In a motor's holding brake, this rotating part carries a bonded friction ring on each side, 86 mm outside, 74 mm inside and 1 mm thick. It passes 23 N m to a shaft hub with an involute spline of module 2, 24 teeth, 20°, 51.9 mm over the tips, and must slide on it freely by 0.2 mm. With the brake released there are 5.0 mm between the fixed friction faces, of which 0.2 mm must remain free within 0.05 mm; three 7 mm spacers stand round it at 47.5 mm radius. The yearly need is 3,000.

The free gap settles the thickness: 5.0 less 0.2 and two 1 mm linings leaves 2.8 mm. Both faces are ground, to give the linings a flat and parallel base. Once bonded, the linings are ground too, to 4.8 mm over both within 0.015 mm, because an error there goes straight into the gap.

C45 suits the narrow spline contact. The torque puts 23 / 0.024 = 960 N on the teeth. If only a third of them bear, each takes 120 N on about 9 mm², or 13 MPa.

The ring is laser-cut and its spline broached with 0.15 mm of play on each flank, so it slides without sticking. The cost is about 0.7° of rock at the held shaft. Its 86 mm outside supports the full lining and passes the spacers by 1 mm. Blackening protects the steel with almost no build-up in the spline.

CAD program (build123d, mm):

```python
"""Brake disc."""

import math
from build123d import *

DISC_D = 86
DISC_T = 2.8
MODULE, TEETH, SPLINE_PLAY = 2, 24, 0.15


def polar(r, angle):
    return (r * math.cos(math.radians(angle)), r * math.sin(math.radians(angle)))


def disc(d, z=0, at=(0, 0), bore=0):
    with BuildSketch(Plane.XY.offset(z)) as sketch:
        with Locations(*(at if isinstance(at, list) else [at])):
            Circle(d / 2)
            if bore:
                Circle(bore / 2, mode=Mode.SUBTRACT)
    return sketch.sketch


def spline_outline(grow=0.0):
    """Involute spline of 20 degrees with a tooth on the x axis; grow widens the teeth for the disc's opening."""
    pitch = MODULE * TEETH / 2
    base, root, tip = pitch * math.cos(math.radians(20)), pitch - 1.25 * MODULE, pitch + MODULE
    if grow:
        root, tip = base + 0.1, tip + 0.25 * MODULE
    involute = lambda r: math.tan(a := math.acos(min(base / r, 1))) - a
    half = lambda r: math.degrees(math.pi / (2 * TEETH) + involute(pitch) - involute(r) + grow / r)
    with BuildSketch() as spline:
        with BuildLine():
            for k in range(TEETH):
                middle = 360 * k / TEETH
                for side in (-1, 1):
                    ThreePointArc(*[polar(r, middle + side * half(r)) for r in (root, pitch, tip)])
                ThreePointArc(*[polar(tip, middle + side * half(tip)) for side in (-1, 0, 1)])
                ThreePointArc(polar(root, middle + half(root)), polar(root, middle + 180 / TEETH), polar(root, middle + 360 / TEETH - half(root)))
        make_face()
    return spline.sketch


with BuildPart() as core:
    extrude(disc(DISC_D), DISC_T)
    extrude(spline_outline(SPLINE_PLAY), DISC_T, dir=(0, 0, 1), mode=Mode.SUBTRACT)

result = core.part
```
